Inside a gripper's 32 mm H7 air cylinder, this piston moves 12 mm each way at up to 0.7 MPa and drives a jaw through a 6 mm pin, which is loaded 28.4 mm above the piston's axis. From the bore floor, with the piston resting on it: the pin stands at 20.4 mm, its shoulder on the axis and an M4 end 8 mm long below; the bore's roof is cut open, 11 mm wide, from 15.9 to 36.9 mm; a stop waits at 56 mm; a switch beside the bore senses a 6 x 3 mm magnet at 28.5 mm, on either flank; and air enters the floor through a 6.5 mm hole, 4 mm above the axis. It wears O-rings 28.5 x 2 and slit guide rings 32 x 28.9 x 4, goes in and out at its outer end, pin seat upright; 900 a year.

The stop at 56 mm less 12 mm of stroke gives a length of 44 mm. The roof opening must never meet pressure, so a seal sits near each end. The inner seal's groove ends at 3.8 mm, which is 15.8 mm at full stroke, just short of the opening.

Thrust is 0.7 × 804 = 563 N. Acting 28.4 mm off the axis, it puts about 560 N on each guide ring at their 28.5 mm spacing: 4.4 MPa, or 6.7 MPa where the roof is cut open. The rings keep the 31.6 mm body off the bore, so light 6061 aluminium will do, turned from bar, drilled, reamed, tapped and anodised.

The pin's seat is reamed almost to the axis, so the thread below it doesn't bend. A dish 25 mm wide in the inner face lets air act on 490 mm² from the start. The outer face has an M5 thread for a pulling tool and a 4 mm hole for its peg, which holds the seat upright.

The part in CadQuery (millimetres):

```python
"""Piston. Along z from its inner end, with the drive pin's seat toward y."""

import math
import cadquery as cq

DRILL_POINT = 140
LEAD_IN, EDGE = 0.5, 0.3  # chamfers
REAM_STOCK = 0.2
BORE_FLOOR_U = 12
PISTON_D, PISTON_L = 31.6, 44  # only the guide rings and seals touch the bore
PISTON_LAND, PISTON_OUTER_LAND = 1.2, 2.5
PISTON_GROOVE_D, PISTON_GROOVE_W = 28.5, 2.6
GUIDE_RING_GROOVE_D, GUIDE_RING_GROOVE_W = 28.9, 4.2  # ISO 10766, for a bore of 32
PISTON_DISH_D, PISTON_DISH_DEPTH = 25, 1.5
PISTON_GROOVES = (PISTON_LAND + PISTON_GROOVE_W / 2, PISTON_L - PISTON_OUTER_LAND - PISTON_GROOVE_W / 2)
GUIDE_RING_GROOVES = [z + way * (PISTON_LAND + (PISTON_GROOVE_W + GUIDE_RING_GROOVE_W) / 2) for z, way in zip(PISTON_GROOVES, (1, -1))]
PIN_SEAT_D, PIN_SEAT_SINK, PIN_SEAT_RUN_OUT = 6, 8, 0.5  # H7, down to the piston's axis
PIN_TAP_DEPTH, PIN_DRILL_DEPTH = 9.5, 12  # below the axis
PULL_THREAD, PULL_PITCH, PULL_TAP_DEPTH, PULL_DRILL_DEPTH = 5, 0.8, 8, 10.5  # ISO metric M5, for the tool that fits and draws the piston
CLOCK_D, CLOCK_DEPTH, CLOCK_R = 4, 5, 9  # for that tool's peg, which holds the pin seat upright
MAGNET_D, MAGNET_T, MAGNET_U, MAGNET_V, MAGNET_PLAY = 6, 3, 40.5, 12.4, 0.1  # one in each flank, for a switch on either side of the bore
DRIVE_PIN_U = 32.4
PIN_THREAD = 4
PIN_PITCH = 0.7


def hole(steps, sink, point=DRILL_POINT):
    """A stepped hole down from the origin: (diameter, depth) of each step, a 90 degree sink and the drill's point."""
    first, last = steps[0], steps[-1]
    outline = [(0, 0), (sink / 2, 0), (first[0] / 2, (first[0] - sink) / 2)]
    for (d, depth), (next_d, _) in zip(steps, steps[1:]):
        outline += [(d / 2, -depth), (next_d / 2, -depth)]
    outline += [(last[0] / 2, -last[1]), (0, -last[1] - last[0] / 2 / math.tan(math.radians(point / 2)))]
    return cq.Workplane("XZ").polyline(outline).close().revolve(360, (0, 0), (0, 1))


grooves = [(PISTON_GROOVE_D, PISTON_GROOVE_W, PISTON_GROOVES), (GUIDE_RING_GROOVE_D, GUIDE_RING_GROOVE_W, GUIDE_RING_GROOVES)]
r = PISTON_D / 2
piston = cq.Workplane("XY").circle(r).extrude(PISTON_L).edges("%CIRCLE").chamfer(EDGE)
for floor_d, width, places in grooves:
    for z in places:
        ring = cq.Workplane("XY", origin=(0, 0, z - width / 2)).circle(PISTON_D).circle(floor_d / 2).extrude(width)
        piston = piston.cut(ring)
piston = piston.cut(cq.Workplane("XY").circle(PISTON_DISH_D / 2).extrude(PISTON_DISH_DEPTH))

# Seat and thread of the drive pin, and the magnets' pockets
steps = [(PIN_SEAT_D, r - PIN_SEAT_RUN_OUT), (PIN_SEAT_D - REAM_STOCK, r), (PIN_THREAD, r + PIN_TAP_DEPTH), (PIN_THREAD - PIN_PITCH, r + PIN_DRILL_DEPTH)]
pin_hole = hole(steps, PIN_SEAT_SINK).rotate((0, 0, 0), (1, 0, 0), -90)
piston = piston.cut(pin_hole.translate((0, r, DRIVE_PIN_U - BORE_FLOOR_U)))
for side in (-1, 1):
    pocket = (
        cq.Workplane("YZ", origin=(side * MAGNET_V, 0, MAGNET_U - BORE_FLOOR_U))
        .circle((MAGNET_D + MAGNET_PLAY) / 2)
        .extrude(side * 2 * MAGNET_T)
    )
    piston = piston.cut(pocket)

# Thread and peg hole for the fitting tool
steps = [(PULL_THREAD, PULL_TAP_DEPTH), (PULL_THREAD - PULL_PITCH, PULL_DRILL_DEPTH)]
piston = piston.cut(hole(steps, PULL_THREAD + 2 * EDGE).translate((0, 0, PISTON_L)))
piston = piston.cut(hole([(CLOCK_D, CLOCK_DEPTH)], CLOCK_D + 2 * LEAD_IN).translate((0, CLOCK_R, PISTON_L)))

result = piston
```
